A vehicle backs up to a wall dock and charges through two copper contacts. This part carries them.

- Datum: the vehicle's steel floor plate and its middle line.
- Floor: two M5 threads, 76 mm each side of the middle.
- Contacts: 46 x 28 x 8 mm plates on the rear face, centred 49 mm each side and 22 mm up. Each is held by two M5 screws 26 mm apart, in copper sleeves that carry the current. These are 9.8 mm across and 30.2 mm long, under a 14 mm flange at the front face.
- 48 V, 30 A; contacts and floor must be insulated from each other.
- An infrared receiver stands on top, on two M4 screws 84 mm apart. It is 30 mm high and looks out through a window 59 to 73 mm above the floor.
- Each dock prong pushes with 100 N.

It has to insulate, take screws and hold its size, and at 100 a year it isn't worth a mould. I saw it from acetal flat bar, mill it to 170 x 30 x 44 mm, then drill and tap it. Bar sold as 30 mm comes some tenths over, and the sleeves are only 0.2 mm longer than the block is thick, so the 30 mm may be up to 0.1 mm under but never over.

The height of 44 mm puts the receiver at 44 to 74, so it covers the whole window. The four 10 mm cross holes take the copper sleeves; these carry current and clamping force, so the plastic isn't squeezed and can't creep loose.

Two 5.5 mm holes run down through the full height for the floor screws, with about 6 mm of plastic to the nearest sleeve. The prongs' 200 N at 22 mm up make 4.4 N m, which the two screws hold over half the 30 mm depth with some 150 N each. The receiver's M4 holes stop 14 mm down, about 3 mm above the sleeves.

The part in CadQuery (millimetres):

```python
"""Charging block."""

import cadquery as cq

BLOCK = (170, 30, 44)
BLOCK_SCREW_X = 76
CONTACT_X = 49
CONTACT_SCREW_X = 13
FERRULE_HOLE = 10
EAR = 6
UNITS = {  # case, and the plugs or studs on its top
    "Dock receiver": ((26, 72, 30), {"bus": (-4, 24)}),
}
PITCH = {3: 0.5, 4: 0.7, 5: 0.8, 6: 1, 8: 1.25, 12: 1.75}
CLEAR = {3: 3.4, 4: 4.5, 5: 5.5, 6: 6.6, 8: 9}
SIDES = (1, -1)


def holes(points, d, z, depth):
    """Holes down from the height z."""
    return cq.Workplane("XY", origin=(0, 0, z)).pushPoints(points).circle(d / 2).extrude(-depth)


def tapped(points, d, z, depth):
    """Blind threads, drilled three pitches deeper."""
    drill = round(d - PITCH[d], 1)
    return holes(points, d, z, depth).union(holes(points, drill, z, depth + 3 * PITCH[d]))


def unit_ears(name):
    return [(0, k * (UNITS[name][0][1] / 2 + EAR)) for k in SIDES]


def unit_screws(layout):
    """Where the screws through the units' ears lie."""
    return [
        (cq.Location((x, y, 0), (0, 0, 1), turn) * cq.Location((*ear, 0))).toTuple()[0][:2]
        for name, x, y, turn in layout
        for ear in unit_ears(name)
    ]


def contact_screws():
    return [k * CONTACT_X + j * CONTACT_SCREW_X for k in SIDES for j in SIDES]


def receiver_screws():
    return unit_screws([("Dock receiver", 0, 0, 90)])


ferrules = (
    cq.Workplane("XZ", origin=(0, 0, BLOCK[2] / 2))
    .pushPoints([(x, 0) for x in contact_screws()])
    .circle(FERRULE_HOLE / 2)
    .extrude(BLOCK[1], both=True)
)

block = (
    cq.Workplane("XY")
    .box(*BLOCK, centered=(True, True, False))
    .cut(holes([(k * BLOCK_SCREW_X, 0) for k in SIDES], CLEAR[5], BLOCK[2], BLOCK[2]))
    .cut(tapped(receiver_screws(), 4, BLOCK[2], 12))
    .cut(ferrules)
)

result = block
```
